Turning this part tensions a robot's track: it pushes the idler's slider away from a fixed block. Zero is the block's front face, forward positive.

The block's wall is 4 mm thick with an 8 mm reamed hole. An acetal washer, 8.1 × 14 × 1 mm, lies on its front. The slider is an M6 nut 15 mm long; its rear face stands at 11 mm and moves between 4.5 and 12.5 mm. The idler can come back to 21.5 mm.

Behind the wall sits a guide wheel with a 6 mm reamed bore, from −10 to −5.2 mm. It squeezes an 8 × 1.5 O-ring against the wall to stop creep. Through the wheel comes a 2.5 mm ball-ended hexagon driver, tilted 24°.

Thrust is 100 N. It is wet in there. 80 a year.

Everything lies on one axis, so this is a turned part, 30 mm long, in stainless 303 for the wet.

A collar, 13 mm across and 2 mm thick, bears on the acetal washer and takes the 100 N. Behind it a 7.96 mm stem turns in the block's 8 mm hole and runs 1.2 mm past the wall, to carry the O-ring. There it steps down to 6.03 mm over 4.8 mm, a press fit for the wheel, whose hub stops on the step and so sets the squeeze.

In front, a 2 mm relief lets the threading tool run out. The M6 thread ends at 20 mm, short of the idler. With the slider fully forward, 6.8 mm of full thread is still engaged.

The driver's socket is broached 2.55 mm across and 3.3 mm deep. A 2.6 mm pilot hole goes 1.5 mm deeper to take the chips, and a 4.4 mm mouth leads the tilted ball in.

CAD program (FreeCAD, mm):

```python
"""Jack screw. z = 0 is the end with the hexagon socket, 10 mm behind the block's front face; z runs forward.
Its collar bears on the thrust washer. BLOCK_X and JACK_X are measured from the robot's rear axle."""

import math
import FreeCAD as App
import Part
from FreeCAD import Vector

BLOCK_X = 114.5
BLOCK_L = 25.5
BLOCK_WEB = 4
JACK_X, JACK_L, JACK_STEM_D, JACK_PLAY, JACK_M, JACK_RELIEF = 130, 30, 8, 0.04, 6, (4.6, 2)
JACK_SOCKET, JACK_PILOT, JACK_MOUTH = (2.55, 3.3), (2.6, 4.8), 4.4  # size and depth of the hexagon, and of the hole that takes the broach's chips
JACK_SEAT_D, JACK_PRESS, FRICTION_GAP = 6, 0.03, 1.2
COLLAR_D, COLLAR_L, THRUST_WASHER = 13, 2, (8.1, 14, 1)
COLLAR_AT = BLOCK_X + BLOCK_L + THRUST_WASHER[2] - JACK_X
JACK_SEAT_L = BLOCK_X + BLOCK_L - BLOCK_WEB - FRICTION_GAP - JACK_X
LEAD_IN = 0.3


def turned(profile):
    """The half section, for a revolve about Z, through points (diameter, z)."""
    points = [Vector(d / 2, 0, z) for d, z in profile]
    return Part.Face(Part.makePolygon(points + points[:1]))


STEM_D, JACK_SEAT = JACK_STEM_D - JACK_PLAY, JACK_SEAT_D + JACK_PRESS
JACK_STEM = [(JACK_SEAT - LEAD_IN, 0), (JACK_SEAT, 2 * LEAD_IN), (JACK_SEAT, JACK_SEAT_L), (STEM_D - LEAD_IN, JACK_SEAT_L), (STEM_D, JACK_SEAT_L + LEAD_IN),
             (STEM_D, COLLAR_AT), (COLLAR_D, COLLAR_AT), (COLLAR_D, COLLAR_AT + COLLAR_L)]
JACK_THREAD_FROM = COLLAR_AT + COLLAR_L + JACK_RELIEF[1]
JACK_NOSE = [(JACK_RELIEF[0], COLLAR_AT + COLLAR_L), (JACK_RELIEF[0], JACK_THREAD_FROM), (JACK_M, JACK_THREAD_FROM), (JACK_M, JACK_L - 0.7), (JACK_M - 1.4, JACK_L)]

screw = turned([(0, 0), *JACK_STEM, *JACK_NOSE, (0, JACK_L)]).revolve(Vector(0, 0, 0), Vector(0, 0, 1), 360)

pilot_d, pilot_depth = JACK_PILOT
screw = screw.cut(Part.makeCylinder(pilot_d / 2, pilot_depth))
screw = screw.cut(Part.makeCone(JACK_MOUTH / 2, pilot_d / 2, (JACK_MOUTH - pilot_d) / 2))

corner_r = JACK_SOCKET[0] / 2 / math.cos(math.pi / 6)
corners = [Vector(corner_r * math.cos(i * math.pi / 3), corner_r * math.sin(i * math.pi / 3), 0) for i in range(6)]
hexagon = Part.Face(Part.makePolygon(corners + corners[:1]))
screw = screw.cut(hexagon.extrude(Vector(0, 0, JACK_SOCKET[1])))

result = screw
Part.show(result)
```
